In a hospital workstation on wheels, the outer housing is thin plastic. One upright inside must carry the work tray. Heights are measured from the top of the steel chassis it stands on.

- Tray support: a steel cap whose underside is 761 mm up. The tray's opening there leaves 66 × 46 mm for the upright, the shorter side front to back.
- Load: someone leans with 250 N on the tray's front edge, 360 mm ahead of the upright's axis. The edge shouldn't sink by more than 1 mm through this part's bending.
- Four leads of 3 to 4 mm run up inside. They pass the front at 421 mm, and three of them the rear at 739 mm, through bushes for 22 mm holes. The fourth leaves through the cap.
- Rear cover: four M5 standoffs on the back, 18 mm either side of the middle, at 183 and 483 mm.
- Quantity: 100 a year.

Leaning gives 250 × 0.36 = 90 N m along the whole height, and the leads need a hollow. A box tube does both. Stock S235 tube of 60 × 40 × 4 mm fits the opening with 3 mm all round.

The tray's edge sinks by M·L/(E·I) × 360 = 90,000 × 761 / (210,000 × 170,000) × 360 = 0.7 mm. The weakest places are the two cable holes, where the stress is about 15 MPa, far below the steel's 235.

The tube is sawn to 761 mm and drilled in a jig. It is then welded to chassis and cap, which avoids flanges in a narrow space. The 4 mm wall takes the M5 threads for the cover's standoffs directly. Painting waits until the frame is welded.

The part in CadQuery (millimetres):

```python
"""Desk post."""

import cadquery as cq

LOOM_HOLE = 22
WALL = 3  # vacuum-formed ABS, after thinning
DESK_LOW = 124
DESK_PLATE = 15
DESK_PROFILE = [(-184, 184, 0), (-266, 310, 110), (-168, 728, 68), (205, 760, 95), (205, 262, 90), (172, 184, 0)]  # y, z, radius
DESK_POST = (60, 40, 4)
POST_HOLE_ZS = (560, 878)
TRAY_TOP = 925
TRAY_PLATE = 10


def box_tube(w, h, wall, length):
    outer = cq.Workplane("XY").rect(w, h).extrude(length).edges("|Z").fillet(wall + 1)
    inner = cq.Workplane("XY").rect(w - 2 * wall, h - 2 * wall).extrude(length).edges("|Z").fillet(1)
    return outer.cut(inner)


DESK_PILLAR_XS = (60, 360)
DESK_PILLAR_Y = 18
DESK_FLOOR = DESK_LOW + DESK_PLATE
TRAY_PLATE_Z = TRAY_TOP - WALL - TRAY_PLATE
POST_CAP = 12


def desk_post_holes():
    back, rear, wall = DESK_POST[1] / 2, DESK_PROFILE[4][1], DESK_POST[2]
    pillar_holes = (
        cq.Workplane("XZ", origin=(0, back, 0))
        .pushPoints([(side * DESK_PILLAR_Y, rear + x - DESK_FLOOR) for x in DESK_PILLAR_XS for side in (-1, 1)])
        .circle(5 / 2)
        .extrude(wall)
    )
    holes = [pillar_holes]
    for side, z in zip((-1, 1), POST_HOLE_ZS):
        holes.append(
            cq.Workplane("XZ", origin=(0, side * back, z - DESK_FLOOR))
            .circle(LOOM_HOLE / 2)
            .extrude(side * wall)
        )
    return holes


def make_desk_post():
    post = box_tube(*DESK_POST, TRAY_PLATE_Z - POST_CAP - DESK_FLOOR)
    for hole in desk_post_holes():
        post = post.cut(hole)
    return post


result = make_desk_post()
```
